Needed: 1.6 million plain bearings a year for the rotor shafts of a cheap quadcopter, two to a shaft. The ground steel journal is 1.45 mm across and turns at up to 11,400 rpm. Each bearing is pressed into a round plastic seat of 4.44 mm bore and 2 mm depth, with thin walls that must not split, and must not turn in it. On the lower one, a plastic gear hub 3.4 mm across also rubs on the end face with up to 0.8 N. Nobody will oil them after assembly, and there are no seals.

The bearing must carry its own oil, and at 1.6 million a year it should get its shape from press tools, with no machining. Oil-filled sintered bronze does both.

- The bore is 1.5 mm, 0.05 over the journal.
- Outside it is 4.5 mm, so it is 0.06 mm larger than the seat. A plain cylinder would stretch the whole wall; twelve flutes, 0.2 mm deep, leave narrow crests that bite in locally and stop it turning.
- The flutes run straight from end to end, so the die forms them as the powder is pressed.
- It is 2 mm long, flush with its seat.
- Each end has a chamfer that runs out in a flat, 0.35 mm wide at the crests and 0.15 mm at the bottom of the flutes. A chamfer out to the edge would need a feather edge on the punch.
- The end face left inside the chamfer is 3.4 mm across, as wide as the hub. The thrust of 0.8 N on 7.3 mm² is 0.11 MPa.

Both ends are alike, so it can't be fitted the wrong way up.

CAD program (CadQuery, mm):

```python
"""Bush."""

import cadquery as cq

SHAFT_D = 1.5
BUSH_D = 4.5
BUSH_L = 2
BUSH_EDGE = 0.2
BUSH_FLAT = 0.35
FLUTES = 12
FLUTE_R = 1.1
FLUTE_DEPTH = 0.2


def bush_outline():
    """A straight knurl, formed by the die; its narrow crests bite into the plastic seat without splitting it."""
    return (
        cq.Sketch()
        .circle(BUSH_D / 2)
        .parray(BUSH_D / 2 - FLUTE_DEPTH + FLUTE_R, 0, 360, FLUTES)
        .circle(FLUTE_R, mode="s")
        .reset()
    )


bush = (
    cq.Workplane("XY")
    .placeSketch(bush_outline())
    .extrude(BUSH_L)
    .faces(">Z")
    .workplane()
    .hole(SHAFT_D)
)

# at each end a chamfer that ends in a flat, which spares the punch a feather edge
r = BUSH_D / 2 - BUSH_FLAT
for end, way in ((0, 1), (BUSH_L, -1)):
    edge = (
        cq.Workplane("XZ")
        .polyline([
            (r - BUSH_EDGE, end),
            (BUSH_D, end),
            (BUSH_D, end + way * BUSH_EDGE),
            (r, end + way * BUSH_EDGE),
        ])
        .close()
        .revolve(360, (0, 0, 0), (0, 1, 0))
    )
    bush = bush.cut(edge)

result = bush
```
